An open frame round a portable generator is made as two mirrored ends that meet at mid-length, x = 0; this is the left one. Measured from the ground under the frame's centre (y to the back, z up), an engine rail 445 mm long fits between its lower members at x −106, with its top at z 23. A side plate lies against its uprights at x −295, from z 312 to 397, and a back rail ends against the rear upright at x −272.5. The fuel cap reaches z 492 and must stay below the frame's top, while the control panel leans back from y −240, z 404 to y −172, z 464. Two people lift the full generator, 620 N, by its ends. The room is 330 mm to the left of centre, 570 mm deep and 560 mm high. It lives outdoors, and 50,000 are needed a year.

One tube can form the lower members, uprights and top, so the only joints in the loop are the two at x = 0. I use S235 tube, 25 x 1.5 mm, bent on a CNC bender, then welded and powder coated.

The 445 mm rail puts the lower centre lines at y ±235. The uprights stand at x −285, which brings the outside to 297.5 mm. The top reaches z 501, 9 mm above the fuel cap. At the front the tube slopes at 39°, close to the panel's lean.

All five bends have a centre-line radius of 62.5 mm, so one bending die does them. The shortest straight between bends, on the slope, is about 79 mm.

For lifting, I put half the weight at the middle of a 570 mm lower span: 310 × 570 / 4 = 44 N·m. On 614 mm³ that is 72 MPa, under a third of the steel's 235 MPa yield.

CAD program (FreeCAD, mm):

```python
"""Left hoop."""

import math

import FreeCAD as App
import Part
from FreeCAD import Vector

TUBE, TUBE_WALL, BEND_R = 25, 1.5, 62.5
FRAME_X, FRAME_Y, FRAME_LOW, FRAME_TOP = 285, 235, 17, 488.5  # centre lines of the tube
SHOULDER_Y, SHOULDER_Z = -133, 407  # corners of the sloping front


def hoop_path(side):
    x = side * FRAME_X
    return [Vector(0, -FRAME_Y, FRAME_LOW), Vector(x, -FRAME_Y, FRAME_LOW), Vector(x, -FRAME_Y, SHOULDER_Z),
            Vector(x, SHOULDER_Y, FRAME_TOP), Vector(x, FRAME_Y, FRAME_TOP), Vector(x, FRAME_Y, FRAME_LOW),
            Vector(0, FRAME_Y, FRAME_LOW)]


def bent_wire(points, r):
    """Straight runs through the points, joined by tangent bends of radius r."""
    edges = []
    start = points[0]
    for before, corner, after in zip(points, points[1:], points[2:]):
        back = (before - corner).normalize()
        ahead = (after - corner).normalize()
        half = back.getAngle(ahead) / 2
        setback = r / math.tan(half)
        bend_start = corner + back * setback
        bend_end = corner + ahead * setback
        bend_middle = corner + (back + ahead).normalize() * (r / math.sin(half) - r)
        edges.append(Part.LineSegment(start, bend_start).toShape())
        edges.append(Part.Arc(bend_start, bend_middle, bend_end).toShape())
        start = bend_end
    edges.append(Part.LineSegment(start, points[-1]).toShape())
    return Part.Wire(edges)


side = -1
points = hoop_path(side)
r = BEND_R
d = TUBE
wall = TUBE_WALL

path = bent_wire(points, r)


def sweep_circle(radius):
    profile = Part.Wire([Part.makeCircle(radius, points[0], Vector(side, 0, 0))])
    return path.makePipeShell([profile], True, False)


result = sweep_circle(d / 2).cut(sweep_circle(d / 2 - wall))
Part.show(result)
```
